Two of these cross the floor of an oven cabinet and carry the heated chamber's four feet, two feet on each.

The datum is the floor's upper face, midway between two castor bars that stand 507 apart.

- The part spans from bar to bar. Two skids lie on it, 18 above the floor, centred 180 to either side.
- Each foot stands on a skid and presses down with up to 530 N, when a loaded shelf is drawn out.
- An M8 bolt comes up from below through each foot's place, by way of a 22 mm hole in the floor. Under its foot a disc spring of 20 diameter bears on this part's underside; spring and bolt head need 6.4 of height.
- The chamber grows when hot. On the service-bay side the bolt is held across the cabinet within 0.5 and moves up to 1.7 in depth. On the other side it moves up to 1.7 in any direction.

Required: 1,200 a year.

The part has to bridge 507 mm at a height of 18 and leave room beneath for bolt heads. A channel with its web on top does both: 60 wide, 18 high, laser cut and folded from 3 mm S235. Inside it, 15 mm of height is free for the 6.4 mm of spring and head.

Each foot stands 73.5 mm from an end. At the bolt hole, the weakest section, the channel bears 530 × 73.5 / 480 mm³ = 81 MPa, against a yield of 235. A flat 3 mm strip of the same width would see over 500 MPa there.

The two openings differ, because they steer the chamber's growth. On the bay side a slot 9 wide and 13 long lets the bolt move in depth but holds it across within 0.5. On the other side a round 13 mm hole gives 2.5 mm in every direction. With the bolt 1.7 mm off centre, the disc spring still overlaps that hole's edge by 10 − 6.5 − 1.7 = 1.8 mm.

The model, in CadQuery:

```python
"""Bearer, drawn upside down: z = 0 is the web's upper face as fitted, 18 above the floor.

It is turned over about x, so the slot at +x stays on the service-bay side.
"""

import cadquery as cq

CLEAR = {3: 3.4, 4: 4.5, 5: 5.5, 6: 6.6, 8: 9}
AXIS_X = 339
BAR_W = 75
BEARER_W, BEARER_H, BEARER_T = 60, 18, 3
CASTOR_X = 48
FOOT_SPAN = 360
FOOT_HOLE = 13


def channel(length, w, h, t):
    """A U along x whose web lies on the XY plane, bent to the inside radius t."""
    outside = (
        cq.Workplane("XY")
        .box(length, w, h, centered=(True, True, False))
        .edges("|X and <Z")
        .fillet(2 * t)
    )
    inside = (
        cq.Workplane("XY", origin=(0, 0, t))
        .box(length, w - 2 * t, h - t, centered=(True, True, False))
        .edges("|X and <Z")
        .fillet(t)
    )
    return outside.cut(inside)


free, held = (-FOOT_SPAN / 2, 0), (FOOT_SPAN / 2, 0)
foot_hole = cq.Workplane("XY").pushPoints([free]).circle(FOOT_HOLE / 2).extrude(BEARER_T)
foot_slot = cq.Workplane("XY").pushPoints([held]).slot2D(FOOT_HOLE, CLEAR[8], 90).extrude(BEARER_T)

bearer = (
    channel(2 * (AXIS_X - CASTOR_X - BAR_W / 2), BEARER_W, BEARER_H, BEARER_T)
    .cut(foot_hole)
    .cut(foot_slot)
)

result = bearer
```
